- Seals a plastic cap against the sloping rim of a cast joint housing.
- The rim is a flat elliptical ring, 159.2 x 156 mm outside and 151.1 x 148 mm inside.
- With the cap's screws tight, 2 mm are left between rim and cap. The cap stands on posts, so the seal doesn't set this gap.
- The cap presses with the edge of its wall, which covers only the outer half of the rim.
- Four M3 screws, well inside the ring, pull the cap down; the cap is soft and must not bow.
- Coolant mist and dust, IP54, 0 to 50 °C.
- The cap is opened for service now and then.
- Needed: 800 a year.

Only four screws pull on a soft cap, so the seal has to yield easily. Foam does; a solid rubber ring would bow the cap between its screws. Closed cells keep water from soaking through. The foam must be nitrile rubber: the oil in coolant swells EPDM.

The sheet is 3 mm thick. In the 2 mm gap it is squeezed by a third, which leaves 1 mm to follow an uneven rim.

The ring is 158.8 x 155.6 mm outside, 0.2 mm inside the rim's edge all round. The cap's skirt is 0.2 mm outside that edge. The rim slopes by 11.6°, so at its low side the free foam leans out by 0.6 mm and would rub on the skirt, by 0.2 mm. Laid flush with the rim's edge at the high side, the ring just clears. Inside it follows the rim. That makes a web of about 3.8 mm: the cap's edge squeezes the outer part, and the rest keeps the thin ring manageable when it is laid in place.

The outline is flat and has no holes, so a steel-rule die cuts it from sheet in one stroke.

The model, in OpenSCAD:

```openscad
// Large cap gasket. Closed-cell foam at its free thickness, on the housing's rim

$fn = 360;

barrel = 78;
step = [56, 88];  // z of the upper edge of the cap's band, at the back and at the port
wall = 4;
room = barrel - wall;

GASKET_FREE = 3;
GASKET_T = 2;

// The housing's sealing face under the cap rises from the back of the barrel to its port.
rise = (step[1] - step[0]) / (2 * barrel);
stretch = sqrt(1 + rise * rise);

module gasket_outline() {
    translate([-GASKET_T * rise, 0])
        scale([stretch, 1])
            difference() {
                circle(r = barrel - 0.2);
                circle(r = room);
            }
}

linear_extrude(height = GASKET_FREE)
    gasket_outline();
```
